Background: the base of a wheeled site machine has a side member on each hand, which carries a road wheel and its parking brake. Distances are measured back from the chassis's front face and down from the floor plate, which is welded on top.

Requirements:
- Stub axle, 24 mm: 265 back, 30 down. The wheel's centre is 48 mm outside the member and carries 700 N, or 1,400 N over a kerb.
- Brake pivot boss, 20 mm: 463 back, 25 down.
- Brake stop pin, 12 mm: 418 back, 25 down.
- Side cover, held on the outer face by M5 screws 85, 195 and 365 back, 25 down.
- Cross members 50 mm high are welded to the inner face at the front and rear ends.
- The rear cover's outside is 495 back.
- Axle, boss and pin are welded in.
- Damp, dirty sites; 300 a year, half for each hand.

The overhung wheel decides the section. At 1,400 N and 48 mm it bends the axle with 67 N m. A closed tube holds the axle in two walls 28 mm apart, so each wall sees about 2.4 kN from that couple; in a 10 mm flat bar it would be 6.7 kN at each face.

I use 50 × 30 × 2 tube in S235, sawn to 493.8 mm, which ends inside the rear cover. Treated as a beam on its ends, it bends with 1,400 × 265 × 229 / 494 = 172 N m at the axle. With the hole taken out that is about 54 MPa.

Every hole goes through both walls. That supports axle, boss and pin twice, and lets one piece serve left and right. Holes are 0.25 mm over their pins, so that these slip in for welding. The 7 mm holes take rivet nuts for the cover. Powder coat keeps the damp off the outside, but it barely reaches into the tube, and the inner wall's 7 mm holes stay open. So the inside is sprayed with cavity wax from the tube's open ends after coating.

The model, in build123d:

```python
"""Chassis rail. Drilled through, so that one piece serves left and right.
y points forward, and the chassis's front face lies at y = -25; the solid's z = 0 is the tube's mid-height, 25 below the floor plate.
DECK_Z, RAIL_Z and AXLE_Z are heights above the ground."""

from build123d import *

LEFT = (-1, 0, 0)
BASE = (Align.CENTER, Align.CENTER, Align.MIN)
WALL = 2  # wall of the frame tubes
COVER_T = 1.2
RIVET_NUT = 7
MAST = 50
DECK_Z, RAIL_H = 200, 50
RAIL_Z = DECK_Z - RAIL_H / 2
BASE_REAR = -520
RAIL_W = 30
RAIL_FRONT, RAIL_REAR = -MAST / 2, BASE_REAR + COVER_T
SIDE_SCREWS = [(y, RAIL_Z) for y in (-110, -220, -390)]
WHEEL_D = 340
AXLE_Y = -290
AXLE_Z = WHEEL_D / 2
AXLE_D = 24
BRAKE_Y = -488
BOSS_D = 20
STOP_RADIUS = 45
STOP_D = 12
RAIL_NUTS = [y for y, _ in SIDE_SCREWS]


def rod(d, length, way, *spots, mode=Mode.ADD):
    """Round stock or a boss, from each spot along way."""
    with Locations(*[Plane(spot, z_dir=way) for spot in spots]):
        Cylinder(d / 2, length, align=BASE, mode=mode)


def drill(d, depth, way, *spots):
    rod(d, depth, way, *spots, mode=Mode.SUBTRACT)


def box_tube(plane, w, h, length, wall=WALL):
    """Rectangular tube from plane along its normal."""
    with BuildSketch(plane) as section:
        RectangleRounded(w, h, 2 * wall)
        RectangleRounded(w - 2 * wall, h - 2 * wall, wall, mode=Mode.SUBTRACT)
    extrude(section.sketch, amount=length)


with BuildPart() as p:
    box_tube(Plane.XZ.offset(-RAIL_FRONT), RAIL_W, RAIL_H, RAIL_FRONT - RAIL_REAR)
    drill(AXLE_D + 0.25, RAIL_W, LEFT, (RAIL_W / 2, AXLE_Y, AXLE_Z - RAIL_Z))
    drill(BOSS_D + 0.25, RAIL_W, LEFT, (RAIL_W / 2, BRAKE_Y, 0))
    drill(STOP_D + 0.25, RAIL_W, LEFT, (RAIL_W / 2, BRAKE_Y + STOP_RADIUS, 0))
    drill(RIVET_NUT, RAIL_W, LEFT, *[(RAIL_W / 2, y, 0) for y in RAIL_NUTS])

result = p.part
```
